The lower end of a picker's arm is too small to take the wrist housing directly, so a part is needed between them. From the arm's axis, the arm measures ±13 mm in x and ±15 mm in y, with a 16 mm bore on the axis and four M4 threads, 12 mm deep, at x = ±8.5, y = ±10.5. The housing's top spans x = −26 to 20 and y = ±40 mm; it has M5 threads, 12 mm deep, at x = 0 and 12, y = ±24, and an open 28 mm bearing bore on the axis whose bearing lies 0.3 mm below the surface. A stalled stroke pushes the gripper with 154 N along x, 230 mm below the housing's top. The arm moves fast, so weight counts. 400 a year, used in oil mist.

Two screw patterns have to be reached from opposite sides. The plate goes onto the arm first, with M4 screws from below; the housing then follows, with M5 screws from above, beside the arm.

The M4 heads would strike the bearing or the housing, so they sink into recesses 4.5 mm deep. The plate is 10 mm thick, which leaves 5.5 mm under the heads. It covers the housing's top, 46 × 80 mm, except for a 16.5 mm hole on the axis.

The push makes 154 × 0.230 = 35 N m. Tipping about the arm's edge, the two farther M4 screws pull with 0.8 kN each; about the housing's nearer edge, the M5 screws also reach about 0.8 kN. Both are modest.

6061 keeps the moving mass low. The shape is flat and needs only holes and recesses, so I mill it from flat bar, and anodise it against oil and handling.

The part in build123d (millimetres):

```python
"""Wrist plate."""

from build123d import *

Z = Vector(0, 0, 1)
CUT = Mode.SUBTRACT
CLEAR = {3: 3.4, 4: 4.5, 5: 5.5, 6: 6.6, 8: 9, 12: 12.5, 16: 17}
arm_bore = 16
arm_end_holes = [(x, y) for x in (-8.5, 8.5) for y in (-10.5, 10.5)]
wrist_x = (-26, 20)
wrist_half = 40
wrist_plate_t = 10
wrist_screws = [(x, y) for x in (0, 12) for y in (-24, 24)]


def facing(at, way, across=None):
    """A place whose z axis points along way."""
    return Plane(origin=at, z_dir=way, x_dir=across).location


def about(size, middle=0):
    return middle - size / 2, middle + size / 2


def post(spots, way, d, length, mode=Mode.ADD):
    with Locations(*(facing(at, way) for at in spots)):
        Cylinder(d / 2, length, align=(Align.CENTER, Align.CENTER, Align.MIN), mode=mode)


def drill(spots, way, d, depth):
    post(spots, way, d, depth, CUT)


def polygon(points, plane=Plane.XY, r=0):
    """A sketch of one outline, with rounded corners if r is given."""
    area = sum(a[0] * b[1] - b[0] * a[1] for a, b in zip(points, [*points[1:], points[0]]))
    with BuildSketch(plane, mode=Mode.PRIVATE) as outline:
        Polygon(*(points if area > 0 else points[::-1]), align=None)
        if r:
            fillet(outline.vertices(), r)
    return outline.sketch


def corners(us, vs):
    return [(us[0], vs[0]), (us[1], vs[0]), (us[1], vs[1]), (us[0], vs[1])]


with BuildPart() as plate:
    extrude(polygon(corners(wrist_x, about(2 * wrist_half)), r=1), wrist_plate_t)
    drill([(0, 0, 0)], Z, arm_bore + 0.5, wrist_plate_t)
    drill([(x, y, 0) for x, y in arm_end_holes], Z, CLEAR[4], wrist_plate_t)
    drill([(x, y, 0) for x, y in arm_end_holes], Z, 8, 4.5)
    drill([(x, y, 0) for x, y in wrist_screws], Z, CLEAR[5], wrist_plate_t)

result = plate.part
```
